We need the piece that ties a robot's welded pedestal to a concrete floor. All positions are from the pedestal's vertical axis.

A closed square column, 280 mm over its faces, is welded on top. Four upright ribs, 12 mm thick, run out from its corners along the diagonals to 342 mm and are welded down too. The column's other end gets a plate with a 20 mm hole in its middle, and the whole is painted after welding.

At the floor the robot gives an overturning moment of 16 kN m in any direction, a twist of 6.4 kN m and 13 kN of weight. The site uses M20 anchors, which need 100 mm between them; their number and places are yours. A socket must reach each one from above. The floor patch is 700 mm square. We build 300 a year.

The plate spreads the overturning moment to anchors outside the column, so it is 580 mm square, inside the 700 patch. It is S235, which welds to the column, cut by laser with all its holes in one go.

Eight 22 mm holes take the M20 anchors, at (±255, ±175) and (±175, ±255). Each rib has one on either side, 113 apart, and a socket passes beside the rib.

If the plate tilts about one edge and only the two farthest anchors hold, each pulls 16,000 / (2 × 0.545) = 14.7 kN. That acts 51 mm from the nearest rib's face. On a strip 100 wide and 20 thick it gives 14,700 × 51 / 6,667 = 112 MPa, half the yield of 225 at this thickness, so the plate is 20 thick.

A 20 mm hole in the middle vents the column at this end too, and lets wash water out before painting. The corners are rounded to 5.

CAD program (CadQuery, mm):

```python
"""Foot plate."""

import cadquery as cq

CLEAR = {3: 3.4, 4: 4.5, 5: 5.5, 6: 6.6, 8: 9, 10: 11, 12: 13.5, 16: 17.5, 20: 22}


def grid(us, vs):
    return [(u, v) for u in us for v in vs]


def both(size, middle=0):
    return middle - size, middle + size


PLATE = 580
PLATE_T = 20
ANCHOR_HOLES = grid(both(255), both(175)) + grid(both(175), both(255))

plate = (
    cq.Workplane("XY")
    .rect(PLATE, PLATE)
    .extrude(PLATE_T)
    .edges("|Z")
    .fillet(5)
)
plate = (
    plate.cut(cq.Workplane("XY").circle(10).extrude(PLATE_T))  # vents the column
    .cut(
        cq.Workplane("XY")
        .pushPoints(ANCHOR_HOLES)
        .circle(CLEAR[20] / 2)
        .extrude(PLATE_T)
    )
)

result = plate
```
